Twelve lithium cells in a drone's battery lie crosswise, in two rows of six. Two of these pieces hold them, one towards each end of the cells, and hang them from the lid.
- Cells: 21.2 mm across, 70.2 long, 69 g each, axes 22.5 mm apart both ways. Origin: middle of the cell grid, z up.
- Lid: underside at z 26.75, M3 screws from above at x -45, 22.5 and 91.75. The last lies beyond the cells, beside a hook that carries the battery.
- Case: two seats at z -26.25, one under each end of the piece, from x -69 to -55 and from 55 to 69.
- Wires must be able to cross between the rows.
- Load: 9.5 N on each piece at full thrust, which is 69 N on a 3 kg drone, and vibration.
- 200 a year.

I make this a flat plate, 7 mm thick, with twelve through holes. Sintered PA12 insulates the cans and gives the blind bosses without tooling.

The holes are 21.6 mm, 0.2 mm clear a side for the adhesive, which leaves 0.9 mm of web between neighbours. That is thin, but the bonded cells themselves stiffen the plate. Five 7 mm holes between the rows pass the wires.

Screws can only go where the round cells leave material, so two of the three bosses stand midway between columns. The third sits on an ear that tapers out past the last cell, next to the hook, so load reaches the hook with little bending of the lid. The bosses are 9 mm across, wider than the plate, and are bored 4 mm by 7 deep for M3 inserts. The flat lower edge rests with its ends in the case's two seats.

The part in FreeCAD (millimetres):

```python
"""Cell holder, drawn flat about the middle of the cell grid: y here is the brief's z, and the thickness runs along z from 0.

The places in x and z listed first are counted from the drone's own datum; the function shifts them to the grid.
"""

import FreeCAD as App
import Part
from FreeCAD import Vector

Y = Vector(0, 1, 0)
Z = Vector(0, 0, 1)
slip = 0.2
case_top = 236
hook_xs = (-52, 92)
cell_d = 21.2
cell_pitch = 22.5
cell_xs = [-45 + k * cell_pitch for k in range(6)]
cell_zs = (198, 198 + cell_pitch)
cell_mid_x, cell_mid_z = sum(cell_xs) / 6, sum(cell_zs) / 2
holder_t = 7
holder_z = 183
holder_l = 138
hanger_xs = (cell_xs[0] + cell_pitch / 2, cell_xs[3] + cell_pitch / 2, hook_xs[1] + 11)  # the cell holders are screwed to the lid, beside each hook and between them
hanger_boss = 9


def make_cell_holder():
    half, top, bottom = holder_l / 2, case_top - cell_mid_z, holder_z - cell_mid_z
    bosses = [Vector(x - cell_mid_x, top, holder_t / 2) for x in hanger_xs]
    ear = bosses[-1].x

    points = [(-half, bottom), (half, bottom), (half, top - 21), (ear, top - 9), (ear, top), (-half, top)]
    wire = Part.makePolygon([Vector(x, y, 0) for x, y in points + points[:1]])
    holder = Part.Face(wire).extrude(Z * holder_t)
    # the upright corners are rounded, all but the two at the ear's end
    corners = [e for e in holder.Edges
               if abs(e.CenterOfMass.z - holder_t / 2) < 1e-6 and e.CenterOfMass.x < ear - 1]
    holder = holder.makeFillet(2, corners)

    holder = holder.fuse([Part.makeCylinder(hanger_boss / 2, 9, boss, -Y) for boss in bosses]).removeSplitter()

    holes = []
    for x in cell_xs:
        for z in cell_zs:
            at = Vector(x - cell_mid_x, z - cell_mid_z, -holder_t / 2)
            holes.append(Part.makeCylinder(cell_d / 2 + slip, 2 * holder_t, at, Z))
    for x in cell_xs[:-1]:
        at = Vector(x + cell_pitch / 2 - cell_mid_x, 0, -holder_t / 2)
        holes.append(Part.makeCylinder(3.5, 2 * holder_t, at, Z))
    for boss in bosses:
        holes.append(Part.makeCylinder(4 / 2, 7, boss, -Y))
    return holder.cut(holes).removeSplitter()


result = make_cell_holder()
Part.show(result)
```
